This is the moving plate on top of a six-strut positioner; it carries the customer's load of up to 5 kg on three M4 threads on Ø88, at 30°, 150° and 270°. Six joints hang from its underside on radius 38 mm, 18.5° either side of 90°, 210° and 330°. Each has a Ø4 x 28 pin with its axis in the underside and a joint 16.1 mm long, and its fork swings up to 5.5 mm into the plate. The pins lie square to the radius; from the joint's middle each reaches 12 mm toward the middle of its pair and 16 mm the other way. Clamp bars under the plate hold the pins by eighteen M2.5 x 10 screws from above, which must grip 6.5 mm of plate; their 2.1 mm heads may not stand above the top face. The clamps' threads lie at radius 35 and 45 mm on the middle of each pair, and beside each joint 12.5 mm from its middle along the pin's longer end, 5 mm either side of the pin's axis. A strut can push or pull 150 N. Keep the plate within Ø110 and light, since the struts carry it in every attitude. The shop makes 300 a year.

The plate is a Ø100 ring, 9 mm thick, in aluminium 6061-T6 for low moving mass. The Ø50 bore removes a quarter of the disc.

It is turned, then drilled from above and milled from below. The slots are 16.2 mm wide, which gives the joints 0.1 mm, and 6.6 mm deep, which clears the forks by 1.1 mm and leaves a 2.4 mm floor. They run straight from bore to rim, so the cutter enters and leaves in the open. Near the bore the two slots of a pair would merge; a 3.5 mm rib stays between them and ties the thin floor to full depth.

The M4 threads sit in the solid sectors between pairs and use all 9 mm. Counterbores 2.5 mm deep leave the 6.5 mm grip and put the screw heads 0.4 mm below the mounting face. Half-round grooves in the underside locate the pins.

CAD program (build123d, mm):

```python
"""Platform."""

from collections import namedtuple
from math import cos, radians, sin
from build123d import *

PLATFORM_D, PLATFORM_T, PLATFORM_BORE = 100, 9, 50
BASE_PAIRS = (270, 30, 150)  # middles of the lower joint pairs
PLATFORM_PAIRS = (90, 210, 330)  # middles of the upper joint pairs
PLATFORM_JOINT_R, PLATFORM_JOINT_A = 38, 18.5
BREAK = 0.3  # lead-in and edge chamfers
SLOT_W = 16.2
PLATFORM_SLOT_DEPTH = 6.6
RIB_W = 3.5
PLATE_PIN_D = 4
GROOVE_OUT = 16.5
CLAMP_BEVEL = 1.5
CLAMP_SCREW_PITCH, CLAMP_SCREW_OUT = 10, 12.5
ClampWedge = namedtuple("ClampWedge", "joint_r joint_a tip_r rim_r screw_r bevel")
PLATFORM_WEDGE = ClampWedge(PLATFORM_JOINT_R, PLATFORM_JOINT_A, 31.5, PLATFORM_D / 2, 40, CLAMP_BEVEL)
SCREW_CLEAR = 2.9
SCREW_CBORE = 5.3
SCREW_GRIP = 6.5
LOAD_THREAD, LOAD_CIRCLE_D = 4, 88
FROM_X = (Align.MIN, Align.CENTER)


def polar(r, angle, z=0):
    return Vector(r * cos(radians(angle)), r * sin(radians(angle)), z)


def turned_by(angle, x, y):
    """The point (x, y) of a frame that is turned by angle about z."""
    p = polar(x, angle) + polar(y, angle + 90)
    return p.X, p.Y


def chamfered(corners):
    """Corners (diameter, z) or (diameter, z, chamfer) as points (radius, z); the contour's two ends lie on end faces."""
    points = [Vector(c[0] / 2, c[1]) for c in corners]
    out = []
    for k, (corner, p) in enumerate(zip(corners, points)):
        if len(corner) == 2:
            out.append((p.X, p.Y))
            continue
        for step in (-1, 1):
            way = (points[k + step] - p).normalized() if 0 <= k + step < len(points) else None
            q = p + way * abs(corner[2]) if way else p - Vector(corner[2], 0)
            out.append((q.X, q.Y))
    return out


def half_section(outside, inside=None):
    """The half section of a turned piece; both contours run upward. A bore's end chamfers are negative: they open outward."""
    bore = chamfered(inside) if inside else [(0, outside[0][1]), (0, outside[-1][1])]
    with BuildSketch(Plane.XZ) as section:
        Polygon(*chamfered(outside), *bore[::-1], align=None)
    return section.sketch


def tube(d, bore, z0, z1, outer=0, inner=0):
    """Outer and inner contour of a plain ring, with chamfers."""
    ends = lambda size, c: [(size, z, c) if c else (size, z) for z in (z0, z1)]
    return ends(d, outer), ends(bore, -inner) if bore else None


def lead_in(slot):
    """The chamfer round a slot's mouth, down -z: it leads the joint in."""
    with BuildPart() as mouth:
        for face in slot.faces():
            extrude(offset(face, BREAK, kind=Kind.INTERSECTION, mode=Mode.PRIVATE), BREAK, (0, 0, -1), taper=45)
    return mouth.part


def joint_angles(pairs, half):
    """Each joint's angle, and its side of the pair."""
    return [(middle + side * half, side) for middle in pairs for side in (-1, 1)]


def clamp_screws(pairs, wedge):
    """The eighteen clamp screws of a plate."""
    halves = (-CLAMP_SCREW_PITCH / 2, CLAMP_SCREW_PITCH / 2)
    return ([turned_by(a, wedge.screw_r + h, 0) for a in pairs for h in halves]
            + [turned_by(a, wedge.joint_r + h, side * CLAMP_SCREW_OUT) for a, side in joint_angles(pairs, wedge.joint_a) for h in halves])


def groove_line(wedge, side):
    """A plate pin's groove, for the pair on +x: from the pair's middle to beyond the side clamp."""
    return (wedge.joint_r / cos(radians(wedge.joint_a)), 0), turned_by(side * wedge.joint_a, wedge.joint_r, side * GROOVE_OUT)


def pin_grooves(wedge):
    """Both round-ended grooves of the pair on +x."""
    with BuildPart() as grooves:
        for side in (-1, 1):
            start, end = map(Vector, groove_line(wedge, side))
            length = (end - start).length
            with BuildSketch(Plane(start, x_dir=end - start, z_dir=(0, 0, 1))):
                with BuildLine():
                    r = PLATE_PIN_D / 2
                    Polyline((length, r), (-1, r), (-1, 0), (length + r, 0))
                    RadiusArc((length, r), (length + r, 0), r)
                make_face()
            half = revolve(axis=Axis(start, end - start), mode=Mode.PRIVATE)
            add(split(half, Plane.XZ, Keep.BOTTOM if side > 0 else Keep.TOP, mode=Mode.PRIVATE))
    return grooves.part


LOAD_HOLES = [turned_by(a, LOAD_CIRCLE_D / 2, 0) for a in BASE_PAIRS]
PLATFORM_SCREWS = clamp_screws(PLATFORM_PAIRS, PLATFORM_WEDGE)
PLATFORM_BLANK = tube(PLATFORM_D, PLATFORM_BORE, 0, PLATFORM_T, BREAK, BREAK)


def platform_slots():
    """The two slots of the pair on +x, from bore to rim, with a rib between them."""
    with BuildSketch() as slots:
        for side in (-1, 1):
            with Locations(Rot(Z=side * PLATFORM_JOINT_A) * Pos(PLATFORM_BORE / 2 - SLOT_W / 2, 0)):
                Rectangle((PLATFORM_D - PLATFORM_BORE) / 2 + SLOT_W, SLOT_W, align=FROM_X)
        Rectangle(PLATFORM_D, RIB_W, align=FROM_X, mode=Mode.SUBTRACT)
    return slots.sketch


with BuildPart() as platform:
    revolve(half_section(*PLATFORM_BLANK), Axis.Z)
    for a in PLATFORM_PAIRS:
        extrude(Rot(Z=a) * platform_slots(), PLATFORM_SLOT_DEPTH, mode=Mode.SUBTRACT)
        add(Rot(Z=a) * Rot(X=180) * lead_in(platform_slots()), mode=Mode.SUBTRACT)
    with PolarLocations(0, 3, PLATFORM_PAIRS[0]):
        add(pin_grooves(PLATFORM_WEDGE), mode=Mode.SUBTRACT)
    with Locations(*[(x, y, PLATFORM_T) for x, y in PLATFORM_SCREWS]):
        CounterBoreHole(SCREW_CLEAR / 2, SCREW_CBORE / 2, PLATFORM_T - SCREW_GRIP, 2 * PLATFORM_T)
    with Locations(*LOAD_HOLES):
        Hole(LOAD_THREAD / 2, 2 * PLATFORM_T)

result = platform.part
```
